The navigation camera of a robotic mower needs a housing that shades its window and keeps rain off it. Origin: the floor under the drive axle, x rearward, z up. A bezel 76 mm wide, with window, camera and a drip bar 0.9 mm high along the window's front edge, is bonded into the housing's mouth; the mouth's plane passes through x -205.5, z 218.5 and faces forward and 51.5 degrees downward. Four vertical screws come up from the shell at y ±26, at x -128, z 222 and x -80, z 217. The shell's top is level at z 215.5 behind x -80 and falls to z 163.5 at x -200; wings start at y ±43 and a heat sink at x -59. Nothing may stand higher than z 300, a hand may press with 50 N, and 60,000 are wanted a year, with a metallic look.

The mouth faces the ground, so the hood's job is mostly to reach out over it. Its front edge stands 23 mm ahead of the mouth's reference point, and the roof climbs forward to about z 265. Falling rain and high sun don't strike the window. But the front edge is also the mouth's highest point, so water that clings to it creeps down and back towards the window; the hood has no drip lip of its own and relies on the bezel's bar to shed this water.

PC-ABS is stiff, takes metallic paint well and bonds to the bezel. The wall is 3.5 mm. Outside, the hood is 83 mm wide, which leaves 1.5 mm to each wing, and inside it matches the bezel.

The lower edge follows the shell's slope with 0.2 mm of air, so the joint looks closed without rocking. Four bosses hang from the roof to the screw seats; they take a hand's load down into the shell and leave the painted surface free of screws. The roof's front and side edges are rounded by 1.5 mm, which helps the paint to cover them.

CAD program (build123d, mm):

```python
"""Camera hood."""

import functools
import math
from build123d import *

WALL = 3
DRAFT = 1
BOSS_D = 8.4
PILOT_D = 3.1
COVE = WALL / 2
SHELL_Z = 215.5
PLINTH_PROFILE = [(100, SHELL_Z, 0), (-80, SHELL_Z, 0), (-200, 163.5, 0)]
LENS_AT, CAMERA_TILT = (-205.5, 218.5), 38.5
HOOD_PLAN, HOOD_WALL = [(-30, 41.5, 15), (170, 41.5, 0)], 3.5  # in the camera's plane
HOOD_PROFILE = [(-260, 150, 0), (-59.5, 150, 0), (-61, 226.5, 4), (-260, 278, 0)]
HOOD_SCREWS = [(-128, 26, 222), (-80, 26, 217)]
UP = (0, 0, 1)
CAMERA = Plane((LENS_AT[0], 0, LENS_AT[1])).rotated((0, CAMERA_TILT, 0))  # z points into the hood


def lean(height, draft=DRAFT):
    return abs(height) * math.tan(math.radians(draft))


def pairs(points):
    """Each point on the left and on the right side."""
    return [(p[0], side * p[1], *p[2:]) for p in points for side in (-1, 1)]


def whole(plan):
    return [(x, -y, r) for x, y, r in plan] + plan[::-1]


def outline(corners, inset=0, z=0):
    """The closed wire through anticlockwise corners at height z, moved inward by inset."""
    spots, turns = [Vector(u, v, z) for u, v, _ in corners], []
    for k, (spot, (_, _, r)) in enumerate(zip(spots, corners)):
        come, go = (spot - spots[k - 1]).normalized(), (spots[(k + 1) % len(spots)] - spot).normalized()
        turn = math.atan2(come.cross(go).Z, come.dot(go))
        inward = Vector(0, 0, 1).cross(come + go).normalized()
        corner = spot + inward * (inset / math.cos(turn / 2))
        r = r and max(r - math.copysign(1, turn) * inset, 0.4)
        run, bulge = r * math.tan(abs(turn) / 2), math.copysign(r, turn) * (1 / math.cos(turn / 2) - 1)
        turns.append((corner - come * run, corner + inward * bulge, corner + go * run))
    edges = []
    for k, (start, middle, end) in enumerate(turns):
        if (start - turns[k - 1][2]).length > 1e-4:
            edges.append(Edge.make_line(turns[k - 1][2], start))
        if (end - start).length > 1e-4:
            edges.append(Edge.make_three_point_arc(start, middle, end))
    return Wire(edges)


def tapered(corners, *levels, on=Plane.XY):
    """A solid through the outline at each (height, inset)."""
    return Solid.make_loft([outline(corners, inset, z) for z, inset in levels], ruled=True).moved(on.location)


def prism(corners, z0, z1, inset=0, on=Plane.XY):
    return Solid.extrude(Face(outline(corners, inset, z0)), (0, 0, z1 - z0)).moved(on.location)


def across(profile, inset=0, y0=-400, y1=400):
    return prism(profile, -y1, -y0, inset, Plane.XZ)


def under(profile, inset=0):
    """All below a profile that runs from rear to front."""
    (x1, z1, _), (x0, z0, _) = profile[0], profile[-1]
    return across([(x0, -200, 0), (x1, -200, 0), *profile], inset)


def beneath(point, normal, inset=0):
    """All behind the plane through point, moved inward by inset."""
    return Solid.make_box(1600, 1600, 600, Plane(point, z_dir=normal)).moved(Location(Plane(point, z_dir=normal).from_local_coords((-800, -800, -600 - inset)) - Vector(point)))


def peg(at, way, length, d, draft=0):
    """A round from at along way, of diameter d at its start and growing with the draft."""
    on = Plane(at, z_dir=way)
    return Solid.make_cone(d / 2, d / 2 + math.copysign(lean(length, draft), draft), length, on) if draft else Solid.make_cylinder(d / 2, length, on)


def boss(end, way, length, d=BOSS_D):
    return peg(end, way, length, d, 0.6)


def pilot(end, way, depth, d=PILOT_D):
    return peg(end, way, depth, d + lean(depth, 0.5), -0.5)


def one(shape):
    """The single solid of a boolean's result."""
    solids = [s for part in (shape if isinstance(shape, list) else [shape]) for s in part.solids()]
    return max(solids, key=lambda s: s.volume)


def sharp_edges(shape, inside, where=lambda middle: True):
    """The inside or the outside corners of over 40 degrees; where picks among them by their middles."""
    met = {}
    for face in shape.faces():
        for edge in face.edges():
            met.setdefault(edge, []).append((face, edge))
    found = []
    for (first, edge), (second, _) in (pair for pair in met.values() if len(pair) == 2 and where(pair[0][1] @ 0.5)):
        a, b = first.normal_at(edge @ 0.5), second.normal_at(edge @ 0.5)
        if a.get_angle(b) > 40 and (a.cross(b).dot(edge % 0.5) < 0) == inside:
            found.append(edge)
    return found


def rounded(shape, r, where=lambda middle: True, inside=False):
    """The solid with its outside or its inside corners filleted."""
    shape = one(shape)
    return one(shape.fillet(r, sharp_edges(shape, inside, where)))


def coved(form, wall, where):
    """A form of the room inside a wall, with its corners filleted by half a wall."""
    return rounded(form, COVE, where) if wall >= WALL else one(form)


def eased(corners, wall):
    """The outline for the room inside a wall, whose rounded corners are opened enough for a fillet to run round them."""
    return [(u, v, r and max(r, 2.5 * wall)) for u, v, r in corners]


@functools.cache
def hood_form(wall):
    form = tapered(whole(HOOD_PLAN), (-10, wall - 0.2), (130, wall + 2.2), on=CAMERA) & across(eased(HOOD_PROFILE, 0.7 * wall), wall)
    return coved(form, wall, lambda p: p.Z > 160 and CAMERA.to_local_coords(p).Z > 0)


def hood_opening():
    return one(beneath(CAMERA.origin, CAMERA.z_dir).fuse(under([(x, z + 0.2, r) for x, z, r in PLINTH_PROFILE])))


with BuildPart() as hood:
    add(hood_form(0))
    fillet([e for e in hood.faces().sort_by(Axis.Z)[-1].edges() if e.center().X < -75], 1.5)
    add([hood_form(HOOD_WALL), hood_opening()], mode=Mode.SUBTRACT)
    add([one(boss(at, UP, 40) & hood_form(HOOD_WALL / 2)) for at in pairs(HOOD_SCREWS)])
    add([one(pilot(at, UP, 30) & hood_form(WALL)) for at in pairs(HOOD_SCREWS)], mode=Mode.SUBTRACT)

result = hood.part
```
